Please design the member that stiffens the left top edge of a powder mixer's trough and gives its covers something to sit on. The trough's side is a vertical 6 mm stainless sheet, 2,743 mm long between two end plates that reach 83 mm out from its outer face.

Measure from that outer face, at the top edge and mid-length. Cover screws, M6, come down 23.5 mm outside it, at −1,300, −940, −580, −220, 660, 980 and 1,300 mm along. Cross members inside the trough are held by bolts through its side: M12 at ±620 mm, 56 mm below the top, and M8 at −140, −20, 460 and 580 mm, 33 mm below.

It carries half the bridge across the trough and a 25 kg sack set down on it. It gets washed. We need 30 a year.

The bare 6 mm edge can't take a screw from above, and it would bow between the cross members. An angle answers both, so I saw one from 76 × 76 × 6 mm stainless 304 and weld it to the trough and the end plates.

The upper leg points outward, level with the top edge. It gives the covers a flat land and stiffens the side against bowing. At 76 mm it stops 7 mm short of the end plates' edges. The M6 holes are tapped straight into it, six threads deep, so no nuts are needed underneath.

The other leg lies flat on the trough's side and doubles it where the bolts pass. It reaches 20 mm below the centres of the M12 bolts. Those holes are 13.5 mm and the M8 ones 9 mm. The length is 2,743 mm, to fit between the plates.

The part in build123d (millimetres):

```python
"""Left rim."""

from build123d import *

SIDES = (-1, 1)
UP = (Align.CENTER, Align.CENTER, Align.MIN)
CUT = Mode.SUBTRACT
CLEAR = {3: 3.4, 4: 4.5, 5: 5.5, 6: 6.6, 8: 9, 10: 11, 12: 13.5, 16: 17.5, 20: 22, 24: 26}
TROUGH_R, TROUGH_L = 533.5, 2743  # inside
WALL = 6
SHELL_R = TROUGH_R + WALL
INNER_Y = TROUGH_L / 2
RIM, RIM_T = 76, 6  # angle 3 x 3 x 1/4 in
TIE_Y, TIE_DROP = 620, 56
CHANNEL_Y = (-80, 520)
CHANNEL_BOLT, CHANNEL_BOLT_DROP = 60, 33
COVER_SCREW_X = 563
COVER_SCREW_Y = {-1: (-1300, -940, -580, -220), 1: (660, 980, 1300)}


def on(at, z, x=None):
    """A place whose z axis points along z."""
    return Plane(at, x_dir=x, z_dir=z).location


X = Vector(1, 0, 0)
CHANNEL_BOLT_Y = [y + s * CHANNEL_BOLT for y in CHANNEL_Y for s in SIDES]
RIM_HOLES = [(s * TIE_Y, TIE_DROP, CLEAR[12]) for s in SIDES] + [(y, CHANNEL_BOLT_DROP, CLEAR[8]) for y in CHANNEL_BOLT_Y]


def side_rim():
    """Origin on the angle's heel."""
    with BuildPart() as p:
        with BuildSketch(Plane.XZ):
            Polygon((0, 0), (0, -RIM), (RIM_T, -RIM), (RIM_T, -RIM_T), (RIM, -RIM_T), (RIM, 0), align=None)
        extrude(amount=INNER_Y, both=True)
        for y, drop, d in RIM_HOLES:
            with Locations(on((0, y, -drop), X)):
                Cylinder(d / 2, RIM_T, align=UP, mode=CUT)
        with Locations(*[(COVER_SCREW_X - SHELL_R, y) for end in SIDES for y in COVER_SCREW_Y[end]]):
            Hole(6 / 2)
    return p.part


with BuildPart() as p:
    add(side_rim())
    mirror(about=Plane.YZ, mode=Mode.REPLACE)

result = p.part
```
